Design the end plate of a funnel that opens a carton's end flap while 20 bottles are lowered in. Each machine has six, so we need 180 a year.

Datum: the carton's centre and its rim.

- **Carton end:** inner face 171.5 mm out. The flap is 157 mm high and may lean inward by 8°.
- **Bottles:** 64 mm across, in rows 36 and 108 mm to each side of the centre line. The last bottle in each row is centred 128 mm out.
- **Side plates:** the outer face of each is 129.7 mm from the centre line at 5 mm below the rim, and leans outward by 9°. Your plate closes their ends.
- **Carrying bars:** inner faces 165.3 mm from the centre line, from 175 to 226 mm above the rim; the plate is welded to them.
- **Next funnel:** starts 175 mm out.

If the funnel lands on a crooked carton, expect 60 N on each point that touches. The surroundings are wet at times.

The plate must start inside a leaning flap and end outside the bottles, so it leans outward by 8°. Its lower tips stand 143 mm out and 5 mm below the rim. A flap leaning 8° has its edge about 150 mm out, so the tips pass inside it.

At that height the last bottles are in the way, so the lower 145 mm is cut into three fingers at 72 mm pitch that reach in between the rows. There the bottles leave 15 mm and the tips are 5 mm wide. The fingers widen to 28 mm at the root, where the lean has carried them clear of the bottles.

The sloping ends follow the side plates. Above the flaps, two ears widen the top 27 mm to 330.6 mm and meet the bars.

It is laser cut from 2.66 mm 304 stainless. Even at its tip width, a finger buckles only at about 180 N, against 60 N. The tips are rounded by 2 mm.

The model, in build123d:

```python
"""Grid blade. Lifts an end flap upright; its ends follow the side plates (the leaves), and its ears reach the bars above the flaps.

Drawn flat, not in its place over the carton: the origin is on the centre line at the tips, Y runs up the plate, and Z = 0 is the face toward the bottles.
"""

import math
from build123d import *

GAUGE_12 = 2.66
LANE_PITCH = 72
LANES = 4
LEAF_H = 228
LEAF_LEAN = 9
LEAF_TIP_Y = 127
BLADE_H = 210
BLADE_LEAN = 8
BLADE_FINGER = 145
BLADE_EAR = 27
FINGER_TIP = 5
FINGER_ROOT = 28
GRID_Y = LEAF_TIP_Y + LEAF_H * math.sin(math.radians(LEAF_LEAN)) + GAUGE_12 * math.cos(math.radians(LEAF_LEAN))  # inside of the bars


def funnel_side(edge, pitch, fingers):
    """A plate with pointed fingers below it; edge: the corners of one end, from the fingers' roots upward."""
    root = edge[0][1]
    with BuildPart() as side:
        with BuildSketch() as outline:
            Polygon(*edge, *[(-x, y) for x, y in edge[::-1]], align=None)
            with GridLocations(pitch, 0, fingers, 1):
                Polygon((-FINGER_TIP / 2, 0), (FINGER_TIP / 2, 0), (FINGER_ROOT / 2, root), (-FINGER_ROOT / 2, root), align=None)
            fillet(outline.vertices().group_by(Axis.Y)[0], 2)
        extrude(amount=GAUGE_12)
    return side.part


flare, ear = math.cos(math.radians(BLADE_LEAN)) * math.tan(math.radians(LEAF_LEAN)), BLADE_H - BLADE_EAR

result = funnel_side([*[(LEAF_TIP_Y + GAUGE_12 + flare * y, y) for y in (BLADE_FINGER, ear)], (GRID_Y, ear), (GRID_Y, BLADE_H)], LANE_PITCH, LANES - 1)
```
